We need the front cover of a benchtop water bath. It carries the controls, tilted towards a standing user. Millimetres from the centreline (x), cabinet front (y, rearwards) and base underside (z):
- Deck: underside z=317; front lip down to z=310, inner face y=−0.5.
- Base: M4 screws from below at x=0 and ±120, y=13; 40 mm feet at x=±96, y=36.
- End plates: inner faces x=±139; they are welded to the cover and come off with it, and the left one carries its earth stud.
- Relays and wires reach y=−30 at z=200.
- Overlay 274×78. From its centre: displays 40×13 (−9,19) and 31×9.5 (−4.5,6); 3 mm lamps (−28.5,9.5), (−28.5,4); 12 mm keys (−32,−12), (−17.5,−12), (−3,−12), (11.5,−12); M8 potentiometer (63.5,1), 2.5 mm lug 10.5 to its left; rocker cut-out 17.2×24.2 (110,1); M3 board standoffs (−73,−22), (−73,28), (22,−22), (22,28), (−25,−22).

It must come off with the tank in place. Finger loads are 5 N; water may splash it. 300 a year.

A single 1 mm sheet of DC01, laser-cut and folded five times, makes panel, front and both fixing edges. It is powder-coated against splashes.

The control panel slopes at 45°, 59 mm forward and 59 mm down. That gives 83 mm of slope for the 78 mm overlay. From the nose, at z = 245, the sheet runs back to the cabinet front at z = 112. At z = 200 it is still 39 mm ahead of the front, clear of the relays and wires; a flat front would cut through them.

The top edge stands 0.5 mm under the deck and 6.5 mm up behind its lip, so spills run down outside. The lower flange, 19 mm deep, lies under the base. With three screws out, the cover drops clear of the lip and comes forward, without touching the tank. Two arcs of 44 mm diameter clear the feet.

Display windows are 0.7 mm larger than the displays and key holes 0.8 mm larger than the keys. A 2.8 mm hole takes the potentiometer's lug and stops it turning.

The part in CadQuery (millimetres):

```python
"""Console."""

import cadquery as cq

T = 1
PLATE = 3
CLEAR = 4.5
WIDTH = 280
FOOT_H = 20
DECK_Z = 338
HALF = WIDTH / 2
WALL_H = DECK_Z - T - FOOT_H
NOSE = 59
NOSE_H = 245
CREASE_H = 112
FEET = [(x, y) for x in (-96, 96) for y in (36, 364)]
CONSOLE_SCREWS = [(x, 13) for x in (-120, 0, 120)]
CONSOLE_FLANGE = 19
DISPLAYS = [((-9, 61), (40, 13)), ((-4.5, 48), (31, 9.5))]
LAMPS = [(-28.5, 51.5), (-28.5, 46)]
KEYS = [(-32 + 14.5 * i, 30) for i in range(4)]
KEY_D = 12
KNOB = (63.5, 43)
POT_LUG = 10.5
ROCKER = (110, 43)
ROCKER_HOLE = (17.2, 24.2)
STANDOFFS = [(-73, 20), (-73, 70), (22, 20), (22, 70), (-25, 20)]
PANEL = cq.Plane(origin=(0, -NOSE, NOSE_H), xDir=(1, 0, 0), normal=(0, -1, 1))
UP = cq.Vector(0, 0, 1)


def fold(points, t, start, end):
    """Makes a bent strip along x: one face follows the points, the metal lies to their left, the bends are one thickness inside."""
    near = [cq.Vector(point) for point in points]
    lefts = [UP.cross(b - a).normalized() for a, b in zip(near, near[1:])]
    corners = list(zip(near, lefts[:1] + lefts, lefts + lefts[-1:]))
    far = [point + (before + after) * (t / (1 + before.dot(after))) for point, before, after in corners]
    strip = (
        cq.Workplane("YZ", origin=(start, 0, 0))
        .polyline(near + far[::-1])
        .close()
        .extrude(end - start)
    )
    middle = (start + end) / 2
    for (point, before, after), opposite in zip(corners[1:-1], far[1:]):
        inside, outside = (opposite, point) if before.cross(after).z > 0 else (point, opposite)
        for corner, radius in ((inside, t), (outside, 2 * t)):
            nearest = cq.selectors.NearestToPointSelector((middle, corner.x, corner.y))
            strip = strip.edges("|X").edges(nearest).fillet(radius)
    return strip


def bore(body, plane, points, d, depth=PLATE):
    """Cuts round holes to that depth on both sides of the plane."""
    return body.cut(cq.Workplane(plane).pushPoints(points).circle(d / 2).extrude(depth, both=True))


CONSOLE_LINE = [(0, NOSE_H + NOSE), (-NOSE, NOSE_H), (0, CREASE_H)]

# The holes of speed knob and rocker
control_holes = (
    cq.Workplane(PANEL)
    .pushPoints([KNOB])
    .circle(8.2 / 2)
    .pushPoints([ROCKER])
    .rect(*ROCKER_HOLE)
    .extrude(-T)
)

# The windows of displays, keys and lamps
panel_windows = cq.Workplane(PANEL)
for centre, (w, h) in DISPLAYS:
    panel_windows = panel_windows.pushPoints([centre]).rect(w + 0.7, h + 0.7)
panel_windows = (
    panel_windows
    .pushPoints(KEYS)
    .circle(KEY_D / 2 + 0.4)
    .pushPoints(LAMPS)
    .circle(1.65)
    .extrude(-T)
)

top = WALL_H - 0.5
# tucks behind the deck's lip and is screwed to the base from below
console = fold([(14, top), (0, top), *CONSOLE_LINE, (0, -T), (CONSOLE_FLANGE, -T)], T, T - HALF, HALF - T)
console = console.cut(panel_windows).cut(control_holes)
console = bore(console, PANEL, STANDOFFS, 4.2)
console = bore(console, PANEL, [(KNOB[0] - POT_LUG, KNOB[1])], 2.8)  # keeps the potentiometer from turning
console = bore(console, "XY", FEET[::2], 44)
console = bore(console, "XY", CONSOLE_SCREWS, CLEAR)

result = console
```
